Needed: a support for a computer and a circuit board above the battery of an indoor robot. Datum: the middle of the battery bay, y backward.

- It rests level on six M4 threads: at x ±70, y ±155, and at x ±73, y +123.
- The computer weighs 1.1 kg, is 176 mm square, sits centrally and has M4 threads in its underside on 150 x 150 mm.
- The board's fixing holes are on 110 x 44 mm, centred at y -122. It needs at least 5 mm of air below it.
- The battery, 124 x 280 mm, lies 2 mm under the part. Nothing may touch it, and it must slide out backward.
- Cable hooks at the sides limit the width to 182 mm.
- Indoor driving over small sills. 150 a year.

Only 2 mm separates this part from the battery, so ribs or flanges underneath have room only beside it, along the two long edges. A flat sheet needs no bending, if it is stiff enough by thickness alone.

I take 2.28 mm 5052 sheet, laser-cut to 176 x 329 mm with 10 mm corners. The computer's 11 N in the middle of a 278 mm span bends it by about 11 x 278³/(48 x 70,000 x 174) = 0.4 mm, which leaves most of the gap. The width matches the computer and clears the hooks by 3 mm a side.

Ten 4.5 mm holes take the six supports and the computer's four screws. Those four heads hang below the sheet at x = ±75, outside the battery's 62 mm half width. Two of the board's holes lie over the battery, so all four are 4.2 mm for pressed standoffs that finish flush underneath.

The model, in CadQuery:

```python
"""Shelf."""

import cadquery as cq

T15 = 1.52
T23 = 2.28
CLEAR = {2.5: 2.9, 3: 3.4, 4: 4.5, 5: 5.5, 6: 6.6}  # clearance holes, ISO 273
STANDOFF_D = {3: 4.2, 4: 7.1}
SIDES = (-1, 1)
BATTERY = (124, 280, 108)
TRAY_FLANGE = 18
TRAY_SCREWS = (146, 246)
PAD_FITTED = 3
TRAY_END = BATTERY[1] / 2 + PAD_FITTED + T15  # outside of the end walls
SHELF_SCREWS = (140, 2 * TRAY_END + 21)
SENSOR_HOLES = (110, 44)
SENSOR_Y = -122
COMPUTER, COMPUTER_HOLES = (176, 176, 36), (150, 150)  # round a 170 x 170 mini-ITX board


def grid(pitch, centre=(0, 0)):
    """The four corners of a hole pattern."""
    return [(centre[0] + i * pitch[0] / 2, centre[1] + j * pitch[1] / 2) for i in SIDES for j in SIDES]


SHELF_PILLARS = grid(TRAY_SCREWS)[1::2]

shelf = (
    cq.Workplane("XY")
    .box(COMPUTER[0], 2 * (TRAY_END + TRAY_FLANGE + 2), T23, centered=(True, True, False))
    .edges("|Z")
    .fillet(10)
    .faces(">Z")
    .workplane(origin=(0, 0, 0))
    .pushPoints(grid(SHELF_SCREWS) + SHELF_PILLARS + grid(COMPUTER_HOLES))
    .hole(CLEAR[4])
    .pushPoints(grid(SENSOR_HOLES, (0, SENSOR_Y)))
    .hole(STANDOFF_D[3])
)

result = shelf
```
